Seven radial spokes hold the discs and rings of a toy car's mecanum wheel in line. Measure the radius from the axle, and along the axle from the wheel's middle plane, outward positive. Four plates, at ±13 and ±4 mm, are slotted for the spoke from their edges in to radius 9. An inner disc at -20 to -18 has slots from radius 11.05 to 16.15. An outer disc at 18 to 20 is open in the middle, slotted out to radius 18.7, and is pushed on from outside. All are 2 mm thick. A fixed sleeve fills radius 5.5, and roller supports begin at radius 17.5 as far as 15 mm from the middle plane. The weight goes through the plates at ±4. When the car, 0.54 kg, slides sideways into a wall, the spokes may meet it first. At 28 a car, this is 280,000 a year.

Six plates meet this piece at right angles, so it is a flat comb of 2 mm plywood, laser-cut. Four notches in its inner edge, 1.9 mm wide, run from radius 6.5 to 9 and meet the slots of the four plates. A tab takes the inner disc.

The inner edge stays 1 mm off the fixed sleeve. The outer edge is at radius 17.3, just 0.2 mm under the roller supports.

Beyond them the spoke widens to radius 20.2. That makes a ledge at 18 mm, on which the outer disc seats past the end of its slot.

The nose stands out 1.7 mm through the disc and is rounded. It meets a wall before the disc does, and seven noses share the knock; how much they stand is to be tested.

CAD program (build123d, mm):

```python
"""Spoke. x is radial, y runs along the axle. The outer disc is pushed on over its nose, down to the shoulder."""

from build123d import *

PLY = 2
HALF = PLY / 2
PRESS = 0.1  # slots are this much narrower than what is pushed into them
GAUGE = PLY  # the batch of sheet as measured: the slots that grip a sheet follow it, tabs and seats don't
DISC_Z, TIE_Z, SPIDER_Z = 19, 13, 4  # from the wheel's middle plane
SPOKE_SPAN, SPOKE_LAP_R, SPOKE_TAB, SPOKE_NOSE, SPOKE_SHOULDER = (6.5, 17.3), 9, (11, 16.2), 21.7, 1.5
RELIEF_R = 18.7


def grip(middle, width=GAUGE):
    """The two sides of a slot that grips what is pushed into it."""
    return middle - (width - PRESS) / 2, middle + (width - PRESS) / 2


def about(half):
    return -half, half


def outline(*points, mode=Mode.ADD):
    Polygon(*points, align=None, mode=mode)


def tab(xs, ys, mode=Mode.ADD):
    outline((xs[0], ys[0]), (xs[1], ys[0]), (xs[1], ys[1]), (xs[0], ys[1]), mode=mode)


def notch(xs, ys):
    tab(xs, ys, Mode.SUBTRACT)


with BuildPart() as spoke:
    with BuildSketch():
        (inner, outer), shoulder, face = SPOKE_SPAN, DISC_Z - HALF, DISC_Z + HALF
        rim, ledge_r, brow, root = RELIEF_R + PRESS / 2, RELIEF_R + SPOKE_SHOULDER, (10.5, SPOKE_NOSE - 0.3), (inner, shoulder - 2)
        with BuildLine():
            Polyline(root, (inner, -shoulder), (outer, -shoulder), (outer, shoulder - 3), (ledge_r, shoulder - SPOKE_SHOULDER), (ledge_r, shoulder), (rim, shoulder), (rim, face))
            ThreePointArc((rim, face), (13.5, SPOKE_NOSE), brow)
            RadiusArc(brow, root, -5.7)
        make_face()
        tab(SPOKE_TAB, (-face, -shoulder))
        for z in (*about(TIE_Z), *about(SPIDER_Z)):
            notch((inner, SPOKE_LAP_R), grip(z))
    extrude(amount=HALF, both=True)

result = spoke.part
```
